Each valve of the pocket cornet needs a rod between piston and finger button, 1,800 a year in all. Heights are from the rim of the valve housing, valve at rest.

Below, the piston's neck ends at -12 mm in a 6 mm face with an M4 x 0.7 tapped hole, 6.2 mm deep. Above, the button's underside is at +22 mm; it has an M4 x 0.7 male stud 5.2 mm long. Between them the rod passes a 7.2 mm hole in the cap, whose underside is at 0 and whose top is at +4 mm.

The rod also carries a felt washer, 12 mm outside, 6 mm bore, 2 mm thick. This must meet the cap's underside to stop the rise. The stroke is 16 mm; it ends when a second felt of the same size, glued under the button, meets the cap's top.

Fingers press with up to 40 N, as much as 8 mm off centre. Keep the moving weight down, because the return spring has to lift it. Hands and breath make it damp.

Between the piston's face and the button there are 34 mm, which sets the body's length. I turn it from C360 bar to 6 mm, so it fits the felt and clears the cap by 0.6 mm all round.

A 12 mm collar, 1.2 mm thick, has its top 10 mm above the piston's face. With 2 mm of felt on it, the stop falls exactly at the cap's underside.

The lower end is an M4 stud, 5.2 mm long, with a thread relief so the shoulder seats. This is the weakest section: 40 N at 8 mm gives 320 N·mm on a 3.02 mm root, or 118 MPa, under half the yield of half-hard bar.

The upper end is tapped M4 for the button. Its 3.3 mm tapping drill runs on to 30 mm deep, which takes out nearly 2 g. Nickel plating guards it against sweat.

CAD program (FreeCAD, mm):

```python
"""Stem. z = 0 is the piston's face, 12 mm below the rim of the valve housing; z points up to the button."""

from math import radians, tan

import FreeCAD as App
import Part
from FreeCAD import Vector

STROKE = 16
PISTON_TOP = 12
BOSS_H = 4
FELT_D, FELT_T = 12, 2
STEM_D = 6
STEM_THREAD = 4
STEM_PITCH = 0.7
STUD_L = 5.2
STUD_RELIEF = 1.2
STEM_HOLLOW = 30
COLLAR_Z, STEM_L = PISTON_TOP - FELT_T, PISTON_TOP + BOSS_H + STROKE + FELT_T  # the collar carries the felt that stops the rise


def stud(d=STEM_THREAD, pitch=STEM_PITCH, length=STUD_L, relief=STUD_RELIEF):
    """A thread with its relief, below z = 0."""
    root = d / 2 - 0.7 * pitch
    return [(root, -length), (d / 2, d / 2 - root - length), (d / 2, -relief), (root, -relief), (root, 0)]


def turned(points):
    """Revolves a half section about z."""
    outline = Part.makePolygon([Vector(r, 0, z) for r, z in points + points[:1]])
    return Part.Face(outline).revolve(Vector(0, 0, 0), Vector(0, 0, 1), 360)


def drill(d, depth):
    """A drill down from the top of the stem, with a point of 118 degrees."""
    low = STEM_L - depth
    return turned([(0, STEM_L), (d / 2, STEM_L), (d / 2, low), (0, low - d / 2 / tan(radians(59)))])


stem = turned(
    [
        (0, -STUD_L),
        *stud(),
        (STEM_D / 2, 0),
        (STEM_D / 2, COLLAR_Z - 1.2),
        (FELT_D / 2, COLLAR_Z - 1.2),
        (FELT_D / 2, COLLAR_Z),
        (STEM_D / 2, COLLAR_Z),
        (STEM_D / 2, STEM_L),
        (0, STEM_L),
    ]
)
for d, depth in ((STEM_THREAD, STUD_L + 1), (STEM_THREAD - STEM_PITCH, STEM_HOLLOW)):
    stem = stem.cut(drill(d, depth))

result = stem
Part.show(result)
```
